At the front of a caulking gun's rod, a disc presses on the piston inside the cartridge.

- Cartridge bore 46 mm. Slim cartridges lie up to 2 mm off the rod's axis, and the disc must still enter.
- Rod end: 8 mm across with a 1 mm chamfer, so a 6 mm flat, tapped M4 in its centre.
- Thrust 600 N in use, 1,200 N against a blocked nozzle.
- No screw may stand proud and dig into the piston.
- Length along the axis, rod end to piston face: at most 7 mm, since more would keep out the longest cartridge.
- Smeared with sealant and wiped; damp.
- 100,000 a year.

The bore and the 2 mm offset limit the disc to 42 mm. I take 40 mm, which leaves 1 mm in the worst case.

A flat disc of 1.5 mm steel would bend: at 1,200 N half the rim's load acts about 10 mm outside the rod's, and 600 × 10/13.4 gives 450 MPa, well over DC01's yield. Dishing the same sheet to 4.5 mm overall stiffens it with no extra metal.

The dish has an 8.7 mm flat on the rod and a flat rim from about 34 mm outward for the piston. Its 3 mm depth sinks the 2.2 mm head of an M4 button screw, which passes a 4.2 mm hole.

It is blanked, dished in one stroke and painted. Its section modulus is about 35 mm³, so 600 × 10/35 gives 170 MPa, and the section as a whole reaches DC01's lowest yield, 140 MPa, near 990 N. That is a mean: the stress peaks round the hole, which may yield a little even at the 600 N of use. A blocked nozzle may leave a set of up to 0.1 mm; this needs testing, at both loads.

CAD program (CadQuery, mm):

```python
"""Push disc. Along z from its back: a dish that is deep enough to sink the screw's head."""

import math

import cadquery as cq

DISC_D = 40  # enters the cartridge's 46 bore even when that lies 2 off the rod's axis
DISC_T, DISC_H, DISC_HUB_D, DISC_RIM_D, DISC_BEND_R = 1.5, 4.5, 10, 33, 5  # hub and rim are measured to the bends' sharp corners, the radius to mid-sheet
DISC_HOLE = 4.2


def dish():
    """The push disc's section from the hole to the rim: a flat for the rod, a cone, and a flat for the piston."""
    low, high = DISC_T / 2, DISC_H - DISC_T / 2
    slope = math.atan2(high - low, (DISC_RIM_D - DISC_HUB_D) / 2)
    setback = DISC_BEND_R * math.tan(slope / 2)
    inner, outer = DISC_BEND_R - DISC_T / 2, DISC_BEND_R + DISC_T / 2

    # centres of the two bends
    hub_x, hub_z = DISC_HUB_D / 2 - setback, low + DISC_BEND_R
    rim_x, rim_z = DISC_RIM_D / 2 + setback, high - DISC_BEND_R

    def hub_end(r):
        return (hub_x + r * math.sin(slope), hub_z - r * math.cos(slope))

    def rim_end(r):
        return (rim_x - r * math.sin(slope), rim_z + r * math.cos(slope))

    return (
        cq.Workplane("XZ")
        .moveTo(DISC_HOLE / 2, 0)
        .lineTo(hub_x, 0)
        .tangentArcPoint(hub_end(outer), relative=False)
        .lineTo(*rim_end(inner))
        .tangentArcPoint((rim_x, DISC_H - DISC_T), relative=False)
        .lineTo(DISC_D / 2, DISC_H - DISC_T)
        .lineTo(DISC_D / 2, DISC_H)
        .lineTo(rim_x, DISC_H)
        .tangentArcPoint(rim_end(outer), relative=False)
        .lineTo(*hub_end(inner))
        .tangentArcPoint((hub_x, DISC_T), relative=False)
        .lineTo(DISC_HOLE / 2, DISC_T)
        .close()
    )


result = dish().revolve(360, (0, 0, 0), (0, 1, 0))
```
